Gas springs push open the folding arms of an awning, and each spring end sits on a ball stud beside an arm. Design the bracket that carries one stud. The arm is an aluminium channel, 66 mm high, with a flat side and 2 mm walls. The ball's centre must lie at the channel's mid-height, 17 mm out from its side. The stud stands parallel to the channel's height; it has a shoulder 13 mm below the ball's centre and an M8 thread under that, with a locknut. The spring's socket is 20 mm across, and the spring leaves along the arm in either direction, pushing with up to 900 N when compressed. On the two outer arms it swings round the stud by some 137° as the awning opens, on the side away from the channel. There are four per awning, so 16,000 a year, all outdoors.

An angle section is enough: a wall against the channel and a shelf under the stud. At 16,000 a year it is extruded in 6061-T6, sawn into 46 mm lengths, drilled, tumbled and powder coated, with no tool beyond the die.

The wall is 4 mm thick, which leaves 3 mm between it and the socket. The shelf is 6 mm thick, with an 8.5 mm hole for the stud, and lies 13 mm below the ball's centre to meet the shoulder.

Two 4.9 mm holes for blind rivets sit 15 mm either side of the stud, level with the ball, so the push doesn't tip the bracket up or down. 4.9 mm is their size after coating, for 4.8 mm rivets: they are drilled 5.1 mm, as some 0.08 mm of powder all round takes 0.16 mm off. Each rivet bears 450 N in shear, and the one on the spring's side also 900 x 17 / 30 = 510 N of pull from the offset. The piece is the same from either end, so one design fits all four places.

The part in CadQuery (millimetres):

```python
"""Spring support."""

import cadquery as cq

CAST_WALL = 4
RIVET_HOLE = 4.9
BALL_OUT = 17
BALL_RISE = 13
SUPPORT_L = 46
SUPPORT_RIVET = 15
SHELF_T = 6
SIDES = (1, -1)

low = -BALL_RISE - SHELF_T

bar = (
    cq.Workplane("YZ")
    .polyline([
        (0, low),
        (BALL_OUT + 9, low),
        (BALL_OUT + 9, -BALL_RISE),
        (CAST_WALL, -BALL_RISE),
        (CAST_WALL, 10),
        (0, 10),
    ])
    .close()
    .extrude(SUPPORT_L / 2, both=True)
    .edges("|X")
    .fillet(1.5)
)

rivet_holes = (
    cq.Workplane("XZ")
    .pushPoints([(s * SUPPORT_RIVET, 0) for s in SIDES])
    .circle(RIVET_HOLE / 2)
    .extrude(-CAST_WALL)
)
stud_hole = (
    cq.Workplane("XY", origin=(0, BALL_OUT, -BALL_RISE))
    .circle(8.5 / 2)
    .extrude(-SHELF_T)
)

result = bar.cut(rivet_holes).cut(stud_hole)
```
